This is the fixed right-hand rail of a forklift's two-stage mast. Its datum is the foot (z = 0), the front face (x = 0) and the outer side face (y = 0, inward positive).

- Height 2,100.
- A roller of 89.6 diameter and 24 width, on the moving rail, runs inside it from z = 54 to 1,371, its axis at x = 61. At the top it presses rearward with 10 kN.
- The rail carries a second such roller at x = 87, z = 2,030, with an equal forward force, on a stud with a 24 mm spigot.
- The moving rail's front flange starts at x = 26, its rear flange at x = 132, its web at y = 85.
- A trunnion with a 24 mm spigot hangs the mast at x = 79, z = 770.
- A camera arm takes M8 screws at (28, 1,935) and (95, 1,948).
- Gussets and ties are fixed to it for good.
- 200 a year.

The rail is both beam and roller track, so a channel open toward the moving mast suits it: 122 deep, 72 wide, 16 thick. Its 90 mm track gives the roller 0.4 mm of play. The front flange stays 10 mm ahead of the moving one, and the flange tips clear the moving web by 13.

The roller couple is 10 kN × 659 mm = 6.6 kN m. With a section modulus of 123 cm³ the stress is 54 MPa, low for S355.

The upper roller reaches from x = 42 to 132, across the place of the rear flange. That flange is therefore milled away from z = 1,975 up, with a 9 mm root radius, 10 mm below the roller. The remaining section there carries only 10 kN × 55 mm. Above 2,075 the web is cut back to the front 43 mm.

Mast channel is sawn to one length, then milled, drilled and tapped. Spigot holes of 24.2 locate stud and trunnion for welding.

CAD program (OpenSCAD, mm):

```openscad
// Outer rail right. Here the foot lies at z = 55 and the front face at x = -33; the outer side face is y = 0, with inward negative.

$fn = 96;
eps = 0.01;

EDGE_BREAK = 0.3;  // pieces too long to tumble have the cut edges that a hand meets brushed round; drawn as a chamfer
MAST_TOP = 2155;
MAST_FOOT = 55;
MAST_X = -33;
RAIL_DEPTH = 122;
RAIL_WIDTH = 72;
FLANGE = 16;
MAST_BACK = MAST_X + RAIL_DEPTH;
NOTCH_Z = 2030;
NOTCH_R = 9;
SHOULDER_Z = 2130;
SHOULDER_X = 10;
INNER_X = -7;
INNER_TRACK_X = INNER_X + RAIL_DEPTH / 2;
TOP_ROLLER_Z = 2085;
SPIGOT_HOLE = 24.2;
TRUNNION_X = 46;
TRUNNION_Z = 825;
ARM_FOOT_SCREWS = [[-5, 1990], [62, 2003]];

tip = -RAIL_WIDTH;
web = -FLANGE;

// An upright plate with the edges of both sawn ends broken.
module plate(x, y, width, depth) {
    height = MAST_TOP - MAST_FOOT;
    translate([x, y, MAST_FOOT])
        hull() {
            translate([EDGE_BREAK, EDGE_BREAK, 0])
                cube([width - 2 * EDGE_BREAK, depth - 2 * EDGE_BREAK, height]);
            translate([0, 0, EDGE_BREAK])
                cube([width, depth, height - 2 * EDGE_BREAK]);
        }
}

module channel() {
    plate(MAST_X, web, RAIL_DEPTH, FLANGE);
    plate(MAST_X, tip, FLANGE, RAIL_WIDTH);
    plate(MAST_BACK - FLANGE, tip, FLANGE, RAIL_WIDTH);
}

// A rectangular cutout with its inner corner, at the origin, rounded.
module cutout(w, h, grow = 0) {
    hull() {
        translate([NOTCH_R, NOTCH_R]) circle(NOTCH_R + grow);
        polygon([[w, -grow], [w, h], [-grow, h]]);
    }
}

// Clears the back flange above the notch.
module notch() {
    translate([MAST_BACK + eps, web, NOTCH_Z])
        rotate([90, 0, -90])
            linear_extrude(FLANGE + 2 * eps)
                cutout(RAIL_WIDTH - FLANGE + 1, MAST_TOP - NOTCH_Z + 1);
}

// Lowers the web behind the shoulder and breaks the shoulder's outer edges.
module shoulder() {
    w = MAST_BACK - SHOULDER_X + 1;
    h = MAST_TOP - SHOULDER_Z;

    translate([SHOULDER_X, 0, SHOULDER_Z])
        rotate([90, 0, 0]) {
            translate([0, 0, -eps])
                linear_extrude(FLANGE + 2 * eps) {
                    cutout(w, h + 1);
                    // sawn edge at the top
                    polygon([
                        [-EDGE_BREAK - eps, h + eps],
                        [eps, h - EDGE_BREAK - eps],
                        [eps, h + eps]
                    ]);
                }
            // outer edge
            hull() {
                translate([0, 0, -2 * eps])
                    linear_extrude(eps) cutout(w, h + 1, EDGE_BREAK + eps);
                translate([0, 0, EDGE_BREAK - eps])
                    linear_extrude(eps) cutout(w, h + 1);
            }
        }

    // small facet where the three broken edges meet
    translate([SHOULDER_X, 0, MAST_TOP] - [1, 1, 1] * EDGE_BREAK * 2 / 3)
        rotate([0, acos(1 / sqrt(3)), 45])
            translate([-1, -1, 0]) cube(2);
}

// A hole through the web, from the outer side face.
module hole(x, z, d) {
    translate([x, eps, z])
        rotate([90, 0, 0]) cylinder(d = d, h = FLANGE + 2 * eps);
}

difference() {
    channel();
    notch();
    shoulder();
    hole(TRUNNION_X, TRUNNION_Z, SPIGOT_HOLE);
    hole(INNER_TRACK_X, TOP_ROLLER_Z, SPIGOT_HOLE);
    for (p = ARM_FOOT_SCREWS) hole(p[0], p[1], 8);
}
```
